A small cable chain follows a vertical ram. Its fixed end needs an anchor on the cast housing round the ram. Forty are needed a year.

Datum: the housing's front right edge, at the height of the chain's end; seen from in front, x to the right, y forward to the viewer, z up (a left-handed set).

- Housing side: the plane x = 0, with M5 threads at y = -9, z = -10 and -35.
- The chain's outer face lies at x = -23, in front of the housing. The chain is 25 mm wide, from y = 2 to 27.
- Two M3 screws pass through the chain's end toward +x, at y = 8.5 and 20.5, z = -15.
- A round cover surrounds everything, with a 128.5 mm inside radius about x = -91, y = -56. It is rolled from 1.5 mm sheet, and its screw holes let it shift 0.75 mm sideways.
- The chain stands up from this end. Chain and cables load it with about 10 N.
- The fixing must be reachable from the right.

The chain stands in front of the housing and the threads are in its side, so the anchor has to turn a corner. One milled L in 6061-T6 does that without a joint.

A 6 mm plate lies on the housing's side, with two 5.5 mm holes for M5 screws driven from the right. In front, a block 23 mm thick fills the space back to the chain's outer face at x = -23. Two M3 threads, 8 mm deep, take the chain's screws.

The cover limits the plate. A sharp front outer corner, at x = 6 and y = 27, would lie 127.7 mm from the cover's centre, which leaves 0.8 mm. It could touch: the cover's sideways shift takes 0.6 mm of the gap, and rolled sheet is easily 1 mm out of round. So this upright corner has a 5 mm chamfer. The point nearest the cover is then at x = 6 and y = 22, 124.5 mm from the centre. That leaves 4 mm, and still 2.4 mm after the shift and 1 mm out of round. The part is 45 mm high, enough for both M5 screws with 10 mm beyond each. The 10 N load is negligible for this section.

The model, in OpenSCAD:

```openscad
// Z chain arm.

$fn = 96;
eps = 0.01;

PITCH_M3 = 0.5;
CLEAR_M5 = 5.5;
WELL_OUT = 182;
RAM_Y = -385;
CHAIN_W = 50;
Z_CHAIN_W = 25;
Z_CHAIN_H = 16;
Z_CHAIN_X = [-30, 60];
Z_CHAIN_FOOT = 520;
WELL_HALF = WELL_OUT / 2;
WELL_FRONT = RAM_Y - WELL_OUT / 2;

CHAIN_SCREWS = [for (s = [-1, 1]) [s * 24 / 2, 15]];
Z_CHAIN_SCREWS = [for (p = CHAIN_SCREWS) [p[0] * Z_CHAIN_W / CHAIN_W, p[1]]];
Z_CHAIN_Y = WELL_FRONT - Z_CHAIN_W / 2 - 2;
Z_ANCHOR_SCREWS = [for (z = [10, 35]) [WELL_FRONT + 9, Z_CHAIN_FOOT - z]];

// Blind threads, with three pitches of core hole under them. Goes up along z.
module tap(d, pitch, depth) {
    core = d - pitch;
    floor_z = depth + 3 * pitch;
    rotate_extrude()
        polygon([
            [0, -eps],
            [d / 2, -eps],
            [d / 2, depth],
            [core / 2, depth],
            [core / 2, floor_z],
            [0, floor_z + core / 2 / tan(59)]
        ]);
}

// A spacer from the housing's side to the chain's fixed end.
// The brief's datum lies at (91, -476, 520) here, and y runs to the rear.
module z_chain_arm() {
    x = Z_CHAIN_X[1] + Z_CHAIN_H / 2;
    y = WELL_FRONT - 2;
    plate = 6;
    height = 45;
    bevel = 5;  // clears the round cover

    difference() {
        translate([0, 0, Z_CHAIN_FOOT - height])
            linear_extrude(height)
                polygon([
                    [x, y - Z_CHAIN_W],
                    [WELL_HALF + plate - bevel, y - Z_CHAIN_W],
                    [WELL_HALF + plate, y - Z_CHAIN_W + bevel],
                    [WELL_HALF + plate, WELL_FRONT + 18],
                    [WELL_HALF, WELL_FRONT + 18],
                    [WELL_HALF, y],
                    [x, y]
                ]);

        for (p = Z_ANCHOR_SCREWS)
            translate([WELL_HALF - eps, p[0], p[1]])
                rotate([0, 90, 0])
                    cylinder(d = CLEAR_M5, h = plate + 2 * eps);

        for (p = Z_CHAIN_SCREWS)
            translate([x, Z_CHAIN_Y + p[0], Z_CHAIN_FOOT - p[1]])
                rotate([0, 90, 0])
                    tap(3, PITCH_M3, 8);
    }
}

z_chain_arm();
```
